- Job: closes one side of a flat bay in a drone's body that holds 52 V connectors with bare screw heads.
- Datum: the middle of the wall, halfway between two level plates that are 49 mm apart and 1.9 mm thick.
- Both plates have slots of 16.4 x 2.4 mm, centred 60 mm to each side. The upper plate is lowered on last.
- At each end stands a clamp's flank. The flanks are 225.2 mm apart at the wall's inner face and spread outward.
- Up to two 3 mm aerial leads cross the wall side by side, 95 mm to one side and 20 mm below the middle, at 30 degrees to square.
- Load: none but wind and shaking. Dust and light rain; water must be able to leave.
- 900 a year.

The wall carries nothing but must not short the connectors, so it is 2 mm polypropylene. A flat outline with no bends can be die-cut in one stroke, which suits 900 a year.

The body is 224.5 x 49 mm and nearly closes the gap between the clamps. Four tabs, 16 mm wide, stand 1.9 mm beyond the long edges, flush with the plates' outer faces. They have 0.4 mm of play in the slots, so the upper plate drops over all of them, and the closed plates hold the wall without screws.

A notch at the lower edge, 14 mm wide and 8 mm high, lies where the aerial leads cross. The leads' tops are 18.5 mm below the middle and the notch reaches up to 16.5 mm, so they pass with 2 mm to spare. Being at the lower edge, it also drains the bay.

CAD program (FreeCAD, mm):

```python
"""Side wall. Closes the bay of the power bus between two arms; its tabs stand in both plates. The notch passes the aerial leads, and drains.
Drawn lying flat: y points up in the drone, and z runs outward from the wall's inner face."""

import FreeCAD as App
import Part
from FreeCAD import Vector

PLATE_T = 1.9
PLATE_GAP = 49
DECK_Z = PLATE_GAP / 2 + PLATE_T
WALL_L = 224.5
WALL_T = 2
WALL_TAB_Y = 60
WALL_TAB_W = 16
WALL_NOTCH_Y, WALL_NOTCH = 95, (14, 8)

wall = Part.makeBox(WALL_L, PLATE_GAP, WALL_T, Vector(-WALL_L / 2, -PLATE_GAP / 2, 0))
tabs = [
    Part.makeBox(WALL_TAB_W, 2 * DECK_Z, WALL_T, Vector(x - WALL_TAB_W / 2, -DECK_Z, 0))
    for x in (WALL_TAB_Y, -WALL_TAB_Y)
]
wall = wall.multiFuse(tabs).removeSplitter()

notch = Part.makeBox(
    WALL_NOTCH[0], 2 * WALL_NOTCH[1], WALL_T,
    Vector(WALL_NOTCH_Y - WALL_NOTCH[0] / 2, -PLATE_GAP / 2 - WALL_NOTCH[1], 0),
)
notch = notch.makeFillet(3, [e for e in notch.Edges if e.BoundBox.ZLength > WALL_T / 2])
wall = wall.cut(notch)

result = wall
Part.show(result)
```
